This line carries grease at 40 bar from a metering valve on a press drive's side to an elbow in its lower corner. With x rearward from the mounting face, y to the far side and z up from the ram's axis, the valve's mouth is at (1066, -144, -18) and opens forward; the elbow's is at (569, -93.3, -93.3) and opens rearward; both take 8 mm tube 14 deep. Three clips hold the tube under the housing at y -86, z -130.2 and x 656, 824 and 992. The housing is 250 square with corners rounded to 304 diameter. Its lower near corner is cut away for the elbow and the tube: by a slot 44 wide from x 325 to 575, with its floor 116 from the ram's axis, and by a round scoop of 76 diameter about x 577, with its floor 120 from the axis. A removable cover on the near side ends at x 991; splashes and knocks are likely, and 150 a year are needed.

The line has fixed ends and may be knocked, so it is seamless stainless 304 tube, 8 by 1, bent in one piece. At 40 bar the wall sees 4 MPa × 6 / 2 = 12 MPa.

From the valve it runs forward to x 1028 and turns down there, behind the side cover, which can then come off with the line in place. It rounds the housing's corner in two bends and goes straight through the three clips.

These first three bends have a 25 mm radius. At x 581 the tube steps 37.6 mm to the elbow, 36.9 up and 7.3 outward, with two right-angle bends. Two of radius 25 would need 50 mm, so these have 12. The last one ends at the elbow's mouth and leaves the full 14 mm straight for insertion.

The part in FreeCAD (millimetres):

```python
"""Lower line."""

import math
import FreeCAD as App
import Part
from FreeCAD import Vector

SIDE = 250
HALF = SIDE / 2
CORNERS = (45, 225)
DOCK_FLOOR = 116
DOCK_X = 543
LINE_D, LINE_WALL, LINE_INSERT, WIDE_BEND, TIGHT_BEND = 8, 1, 14, 25, 12
SPLITTER_X = 1194
SPLITTER = (28, 62)
OUTLET_PITCH = 36
VALVE_LIFT = 19
NIPPLE_L = 16
VALVE_L = 74
VALVE_NUT_L = 24
ELBOW_LIFT = 16
ELBOW_REACH = 26
CLIP_T = 1.2
CLIP_LIFT = LINE_D / 2 + CLIP_T
RISER_X, CROSSING_X, LINE_SIDE, LINE_SHOULDER = 1028, 581, 86, (133, 102)
VALVE_OUT = HALF + VALVE_LIFT
LINE_OUT = HALF + CLIP_LIFT
VALVE_MOUTH = SPLITTER[0] / 2 + NIPPLE_L + VALVE_L + VALVE_NUT_L - LINE_INSERT
DOCK_OUT = (DOCK_FLOOR + ELBOW_LIFT) * math.cos(math.radians(CORNERS[0]))
DOCK_MOUTH = DOCK_X + ELBOW_REACH - LINE_INSERT
UPPER_LINE = ([(SPLITTER_X - VALVE_MOUTH, -VALVE_OUT, OUTLET_PITCH / 2), (RISER_X, -VALVE_OUT, OUTLET_PITCH / 2), (RISER_X, -LINE_SHOULDER[0], LINE_SHOULDER[1]),
               (RISER_X, -LINE_SIDE, LINE_OUT), (CROSSING_X, -LINE_SIDE, LINE_OUT), (CROSSING_X, DOCK_OUT, LINE_OUT), (CROSSING_X, DOCK_OUT, DOCK_OUT), (DOCK_MOUTH, DOCK_OUT, DOCK_OUT)],
              [WIDE_BEND] * 4 + [TIGHT_BEND] * 2)
LOWER_LINE = ([(x, y, -z) for x, y, z in UPPER_LINE[0][:5]] + [(CROSSING_X, -DOCK_OUT, -DOCK_OUT), (DOCK_MOUTH, -DOCK_OUT, -DOCK_OUT)], [WIDE_BEND] * 3 + [TIGHT_BEND] * 2)


def grease_line(corners, radii):
    """A bent tube that starts at the origin."""
    points = [Vector(*corner) - Vector(*corners[0]) for corner in corners]
    edges = []
    start = points[0]
    for before, corner, after, radius in zip(points, points[1:], points[2:], radii):
        into, out = (corner - before).normalize(), (after - corner).normalize()
        half_turn = into.getAngle(out) / 2
        lead = radius * math.tan(half_turn)
        bend_start = corner - into * lead
        bend_middle = corner + (out - into).normalize() * (radius / math.cos(half_turn) - radius)
        edges.append(Part.LineSegment(start, bend_start).toShape())
        start = corner + out * lead
        edges.append(Part.Arc(bend_start, bend_middle, start).toShape())
    edges.append(Part.LineSegment(start, points[-1]).toShape())
    path = Part.Wire(edges)

    def rod(radius):
        """A solid round bar along the path."""
        profile = Part.Wire([Part.makeCircle(radius, points[0], points[1])])
        return path.makePipeShell([profile], True, False)

    return rod(LINE_D / 2).cut(rod(LINE_D / 2 - LINE_WALL))


result = grease_line(*LOWER_LINE)
Part.show(result)
```
